Eight small thrusters on a spacecraft's deck each draw nitrogen from a common ring through one of these, so eight are needed a year. Take the craft's axis and the deck's top as datum. The ring is a stainless tube, 10 mm outside with a 1 mm wall; its centre lies at 342 mm radius and 60.7 mm height, and it has a 5.1 mm hole facing outward. The thruster's union stands upright at 420 mm radius, takes a 5 mm pipe from above and has its seat 8 mm above the deck. Pressure is 2.5 bar, at most 3.5. Ring and thruster are both fixed to the deck and shaken at 10 g.

The two ends face at right angles in one radial plane, so a single bend joins them. The pipe runs level from the ring, turns down at 420 mm radius and ends on the union's seat.

The union fixes the outside at 5 mm. A 0.8 mm wall leaves a 3.4 mm bore. At 3.5 bar the hoop stress is 0.35 × 3.4 / (2 × 0.8) = 0.7 MPa, so the wall serves handling, bending and the union's grip.

The centre-line radius is 20 mm, four diameters, which bends without a mandrel of its own. It leaves about 54 mm straight at the ring and 33 mm at the union, enough for the nut and its ferrule.

The inner end goes 1.5 mm into the ring. At mid-height that is 0.5 mm past the 1 mm wall, which helps to keep braze out of the mouth. Stainless 304 brazes well to the ring.

The model, in CadQuery:

```python
"""Jet pipe. The origin is on the craft's axis, 10 mm below the deck's top."""

import cadquery as cq

DECK_Z = 10
SKIN = 6  # the deck's thickness where it is hollowed from below
MAIN_D = 10
MAIN_R = 342
STANDOFF = (55, SKIN)
CLIP_LOOP = 0.7
MAIN_Z = DECK_Z + STANDOFF[0] + CLIP_LOOP + MAIN_D / 2
JET_R = 420
PIPE_D, PIPE_WALL, PIPE_BEND_R, PIPE_IN, PIPE_END_Z = 5, 0.8, 20, 1.5, 18
PIPE_START = MAIN_R + MAIN_D / 2 - PIPE_IN

path = (
    cq.Workplane("YZ")
    .moveTo(-PIPE_START, MAIN_Z)
    .lineTo(-JET_R + PIPE_BEND_R, MAIN_Z)
    .tangentArcPoint((-JET_R, MAIN_Z - PIPE_BEND_R), relative=False)
    .lineTo(-JET_R, PIPE_END_Z)
)

result = (
    cq.Workplane("XZ", origin=(0, -PIPE_START, MAIN_Z))
    .circle(PIPE_D / 2)
    .circle(PIPE_D / 2 - PIPE_WALL)
    .sweep(path)
)
```
